Last piece of a leash carabiner's swivel: the retainer that keeps the strap eye on its pin. The pin is 5 mm thick and has a groove 1.5 mm wide with a root of 3.6 mm, 1.3 mm from its tail end. A loose washer, 8.5 mm outside and 5.2 mm inside, rests on the retainer from above and brings the leash's whole pull, 3.9 kN at breaking. The eye and washer are already on the pin when the retainer goes on, and the pin's tail is too thick for it to pass over, so it must come from the side, through the eye's window. It may never come off again. Webbing moves close below, so no sharp outer edges. It lives in rain and salt. Yearly need: 100,000.

A snap ring could be pried off, so I use a ring that is closed for good: a C blanked from soft stainless 304 strip, pushed into the groove from the side and squeezed shut.

Closed, it is 3.6 mm inside, sitting on the groove's root, and 8 mm outside, just within the washer. Only a 3° seam remains. The thickness is 1.4 mm, 0.1 mm less than the groove, so it slips in and the groove still locates it.

The washer loads it outside the pin's 5 mm and the groove's ledge holds it inside, so the ring is sheared at that diameter: 3,900 / (π × 5 × 1.4) = 177 MPa, moderate for 304. The ring will also try to dish under this load, which a pull test must cover. The outer edges are rounded by 0.4 mm for the webbing's sake.

The part in FreeCAD (millimetres):

```python
"""Collar."""

import math

import FreeCAD as App
import Part
from FreeCAD import Vector

COLLAR_D, COLLAR_T, COLLAR_R = 8, 1.4, 0.4
COLLAR_SEAM = 3  # degrees; an open ring, closed in the pin's groove with its seam behind
GROOVE_D = 3.6
arc = 360 - COLLAR_SEAM

inner = GROOVE_D / 2
outer = COLLAR_D / 2
flat = outer - COLLAR_R
bulge = COLLAR_R * math.sqrt(0.5)

p1 = Vector(0, inner, 0)
p2 = Vector(0, inner, COLLAR_T)
p3 = Vector(0, flat, COLLAR_T)
p4 = Vector(0, outer, COLLAR_T - COLLAR_R)
p5 = Vector(0, outer, COLLAR_R)
p6 = Vector(0, flat, 0)
top_mid = Vector(0, flat + bulge, COLLAR_T - COLLAR_R + bulge)
bottom_mid = Vector(0, flat + bulge, COLLAR_R - bulge)

section = Part.Face(
    Part.Wire(
        [
            Part.makeLine(p1, p2),
            Part.makeLine(p2, p3),
            Part.Arc(p3, top_mid, p4).toShape(),
            Part.makeLine(p4, p5),
            Part.Arc(p5, bottom_mid, p6).toShape(),
            Part.makeLine(p6, p1),
        ]
    )
)

result = section.revolve(Vector(0, 0, 0), Vector(0, 0, 1), arc)
result.rotate(Vector(0, 0, 0), Vector(0, 0, 1), 180 - arc / 2)
Part.show(result)
```
